Each end of the tilt shaft runs in a bearing pair inside a steel sleeve. This part closes the sleeve's outer end, and one design must serve both ends; 80 a year.

Datum: the sleeve flange's outer face, Ø144, with a Ø100 bearing bore. It has six M4 threads on Ø128; the screws between them are sunk below the face.

At the left end the stack finishes with a ring, Ø93 to Ø99, 1.5 mm below the datum. It must be clamped hard although the bearings' width varies by a few tenths. At the right end the outer race finishes 3.0 mm below and must stay free to move at least 0.2 mm outward as the frame changes temperature.

A Ø92 locknut turns in the middle and stands 9 mm proud. Cables pass beyond, so stay within Ø150 and 10 mm of the face, screw heads included. If the machine is lifted 20° askew, the 80 kg cradle pushes with 270 N.

A short nose does both jobs. It is 2.1 mm long. At the left it meets the stack 1.5 mm down, so the flange stands 0.6 mm off the sleeve and the screws clamp the bearings, not the flange. That 0.6 mm takes up the variation in bearing width. At the right the flange seats on the sleeve, and the nose stops 0.9 mm short of the race, more than four times the movement needed.

The nose is 99.75 mm in diameter, a loose fit in the 100 mm bore, since it only presses and does not centre anything. The 94 mm bore leaves the turning locknut 1 mm all round.

I turn the ring from C45 and black it. The flange matches the sleeve's 144 mm and is 5 mm thick. Six 4.5 mm holes take the M4 screws. The 270 N push is 45 N on each of them, so clamping governs, not the load.

At the left the screws pull about 15 mm outside the nose, so they also dish the flange. The usual 3 N m, or 3.75 kN on each screw, would bend the rim down by about 1 mm: it would land on the sleeve, and the steel would yield. So at that end I tighten them crosswise to only 0.5 N m, with thread lock. That presses the bearings with 3.75 kN, 14 times the push, and lowers the rim by about 0.2 mm, which leaves 0.4 mm for the variation in bearing width.

CAD program (FreeCAD, mm):

```python
"""Pitch clamp ring."""

import math
import FreeCAD as App
import Part
from FreeCAD import Vector

CLEARANCE = {3: 3.4, 4: 4.5, 5: 5.5, 6: 6.6, 10: 11}  # ISO 273 medium
EDGE = 0.5
PITCH_BEARING = (70, 100, 16)  # 71914
PITCH_SPACER_L, LOCATING_T, BEARING_AT = 6, 1.5, 241
SECOND_BEARING_AT = BEARING_AT + PITCH_BEARING[2] + PITCH_SPACER_L
PITCH_NUT_AT = SECOND_BEARING_AT + PITCH_BEARING[2]
SLEEVE_FLANGE_D = 144
SLEEVE_FLANGE_T = 8
SLEEVE_PCD = 128
CLAMP_T, CLAMP_BORE, CLAMP_GAP, RING_PLAY = 5, 94, 0.6, 0.25  # the gap takes up the bearings' width tolerance
GALLERY_AT = 274
CLAMP_AT = GALLERY_AT + SLEEVE_FLANGE_T


def polar(radius, angle):
    return radius * math.cos(math.radians(angle)), radius * math.sin(math.radians(angle))


def bolt_circle(pcd, count, z=0):
    """Places on a pitch circle, at height z."""
    return [Vector(*polar(pcd / 2, 360 * k / count), z) for k in range(count)]


def half_section(*points):
    """The half section of a turned piece, from its corners: (diameter, z) or (diameter, z, chamfer)."""
    corners = [Vector(p[0] / 2, 0, p[1]) for p in points]
    outline = []
    for i, (p, corner) in enumerate(zip(points, corners)):
        if len(p) == 3:
            for neighbour in (corners[i - 1], corners[(i + 1) % len(corners)]):
                outline.append(corner + (neighbour - corner).normalize() * p[2])
        else:
            outline.append(corner)
    return Part.Face(Part.makePolygon(outline + outline[:1]))


def screw_holes(places, d, depth):
    """Clearance holes, down from their places."""
    return [Part.makeCylinder(CLEARANCE[d] / 2, depth, place, Vector(0, 0, -1)) for place in places]


nose, pilot = PITCH_NUT_AT + LOCATING_T - CLAMP_AT - CLAMP_GAP, PITCH_BEARING[1] - RING_PLAY
section = half_section((CLAMP_BORE, nose), (pilot, nose, EDGE), (pilot, 0), (SLEEVE_FLANGE_D, 0, EDGE), (SLEEVE_FLANGE_D, CLAMP_T, EDGE), (CLAMP_BORE, CLAMP_T, EDGE))
ring = section.revolve(Vector(0, 0, 0), Vector(0, 0, 1), 360)
ring = ring.cut(screw_holes(bolt_circle(SLEEVE_PCD, 6, CLAMP_T), 4, CLAMP_T))

result = ring
Part.show(result)
```
